In a recirculating chiller, the coolant's outlet pipe runs level above a shelf and ends in a valve outside the cabinet. Two identical supports, 70 mm apart along the pipe, carry it.

- Pipe: stainless steel 304, 19 mm outside, its axis 107 mm above the shelf. It must not turn or slide in the support.
- Shelf: flat steel, 2 mm thick, coated. Pipe and supports come off it together for repair.
- The outer support stands against the back of a 28 mm threaded socket on the pipe, so it may extend only inward from there.
- Loads: up to 60 N along the pipe when a hose is pushed on, and the twist of a spanner when the valve is screwed on.
- The pipe is at down to -30 °C in a room of up to 35 °C. It is wrapped in foam, but water may condense. Little heat should reach it through the support.
- Make 1,000 a year.

Hose and spanner load the pipe 107 mm above its footing, so each support is an angle, 70 mm wide, laser-cut from 3 mm sheet with one bend. The pipe passes through a 19.15 mm hole and is welded there, which stops it turning and sliding.

If one bracket took the whole 60 N, its foot would see 60 x 107 / 92 mm³ = 70 MPa across the screw holes, well within 304. A spanner's twist acts in the plane of the upright, where it is 70 mm wide. Two M4 screws, 48 mm apart, pass that twist to the shelf; whether they hold against a hard pull is to be tested.

The foot is 32 mm long and points inward, clear of the socket and short of the second bracket.

Stainless steel 304 welds to the pipe and needs no coat against condensation. It also conducts poorly: 15 W/mK x 210 mm² / 0.1 m x 65 K = 2 W for each bracket.

CAD program (CadQuery, mm):

```python
"""Outlet bracket.

The origin lies on the pipe's axis, 107 above the shelf, in the upright's outer face.
y points up, z outward along the pipe.
"""

import cadquery as cq

Z_SEAM = 655
M4_CLEAR = 4.5
WELD_PLAY = 0.15
Z_OUTLET = 762
PIPE_D = 19
BRACKET_T = 3
BRACKET_W = 70
BRACKET_FOOT = 32
BRACKET_HOLES = [(-20, y) for y in (-24, 24)]

t = BRACKET_T
width = BRACKET_W
height = Z_OUTLET - Z_SEAM
foot = BRACKET_FOOT
holes = BRACKET_HOLES
d = M4_CLEAR

# The bent sheet, with an inside radius of t
part = (
    cq.Workplane("YZ")
    .moveTo(20, 0)
    .lineTo(2 * t - height, 0)
    .tangentArcPoint((-height, -2 * t), relative=False)
    .lineTo(-height, -foot)
    .lineTo(t - height, -foot)
    .lineTo(t - height, -2 * t)
    .tangentArcPoint((2 * t - height, -t), relative=False)
    .lineTo(20, -t)
    .close()
    .extrude(width / 2, both=True)
)

pipe_hole = cq.Workplane("XY").circle((PIPE_D + WELD_PLAY) / 2).extrude(-t)
foot_holes = (
    cq.Workplane("XZ", origin=(0, -height, 0))
    .pushPoints([(y, x) for x, y in holes])
    .circle(d / 2)
    .extrude(-2 * t)
)

result = part.cut(pipe_hole).cut(foot_holes)
```
